- Job: on a gearmotor's shaft, drive the gear that rolls a robot's gripper.
- Datum: the motor's face, in mm outward along its shaft.
- Shaft: 8 across, 18 long, with a 3 wide parallel key.
- Mating gear: module 1, 52 teeth, 20° pressure angle, face from 5 to 13, its axis 39 away. It turns at half the motor's speed.
- A cover beyond the gear has room for a 15 × 21 × 4 ball bearing, from 14 to 18. The bearing's inner ring is 16.9 across outside.
- Torque: 14 N m peak at the large gear, in both directions, with frequent stops.
- Greased, closed space.

The motor's own front bearing should not carry the whole tooth load on an overhung shaft. We need 60 a year.

Half speed from 52 teeth means 26 here, and the 39 mm centres then agree at module 1. At peak the pinion carries 7 N m, so the teeth see 7 / 0.013 = 540 N. Over the full 8 mm face that is about 195 MPa at the tooth root. Hardened 42CrMo4 stands this, reversals included.

To relieve the motor's bearing, the pinion goes on past its teeth as a 14.98 mm journal, 4 long, that runs in the cover's bearing. A 16.5 mm collar sets the distance and touches only the inner ring.

The blank is turned, the keyway broached right through and the teeth hobbed. The journal is smaller than the teeth's root, so the hob runs out freely. After hardening, the bore is ground to 8.02 mm so that it slides onto the shaft, where key and retaining compound hold it.

CAD program (CadQuery, mm):

```python
"""Roll pinion."""

import math
import cadquery as cq

KEYS = {3: (3, 1.8, 1.4), 5: (5, 3.0, 2.3), 8: (7, 4.0, 3.3)}  # DIN 6885 by width: height, depth in the shaft, depth in the hub
SEAT = 0.02
LEAD_IN = 0.4


def polar(radius, degrees):
    return radius * math.cos(math.radians(degrees)), radius * math.sin(math.radians(degrees))


ROLL_FLOOR = 146
ROLL_END = 157
PINION_TEETH = 26


def keyway(width, bore, z0, z1):
    return (
        cq.Workplane("XY", origin=(0, 0, z0))
        .box(bore / 2 + KEYS[width][2], width, z1 - z0, centered=(False, True, False))
    )


def gear_outline(plane, module, teeth, backlash):
    """Involute teeth of 20 degrees, the first one on +x."""
    pitch, angle = module * teeth / 2, math.radians(20)
    base, tip, root = pitch * math.cos(angle), pitch + module, pitch - 1.25 * module

    def involute(a):
        return math.tan(a) - a

    def half(r):
        return math.degrees((math.pi * module / 2 - backlash) / (2 * pitch) + involute(angle) - involute(math.acos(min(base / r, 1))))

    wire = plane.moveTo(*polar(root, -half(root)))
    for k in range(teeth):
        at = 360 * k / teeth
        rise = [polar(r, at - half(r)) for r in (root, pitch, tip)]
        fall = [polar(r, at + half(r)) for r in (tip, pitch, root)]
        if k > 0:
            wire = wire.lineTo(*rise[0])
        wire = wire.threePointArc(*rise[1:]).lineTo(*fall[0]).threePointArc(*fall[1:])
    return wire.close()


GEAR_Z, GEAR_PLAY = (ROLL_FLOOR + 2, ROLL_END - 1), 0.08
PINION_BORE = 8 + SEAT
PINION_END = ROLL_END + 4
ROLL_JOURNAL = [(16.5, GEAR_Z[1]), (16.5, ROLL_END), (15 - SEAT, ROLL_END), (15 - SEAT, PINION_END - LEAD_IN), (15 - SEAT - 2 * LEAD_IN, PINION_END), (PINION_BORE, PINION_END)]


def make_roll_pinion():
    """The motor's face is at z = 143. The journal runs in a bearing in the cover, which takes two thirds of the tooth load."""
    gear = (
        gear_outline(cq.Workplane("XY", origin=(0, 0, GEAR_Z[0])), 1, PINION_TEETH, GEAR_PLAY)
        .moveTo(0, 0)
        .circle(PINION_BORE / 2)
        .extrude(GEAR_Z[1] - GEAR_Z[0])
    )
    journal = (
        cq.Workplane("XZ")
        .polyline([(d / 2, z) for d, z in [(PINION_BORE, GEAR_Z[1]), *ROLL_JOURNAL]])
        .close()
        .revolve(360, (0, 0), (0, 1))
    )
    return gear.union(journal).cut(keyway(3, 8, GEAR_Z[0], PINION_END))


result = make_roll_pinion()
```
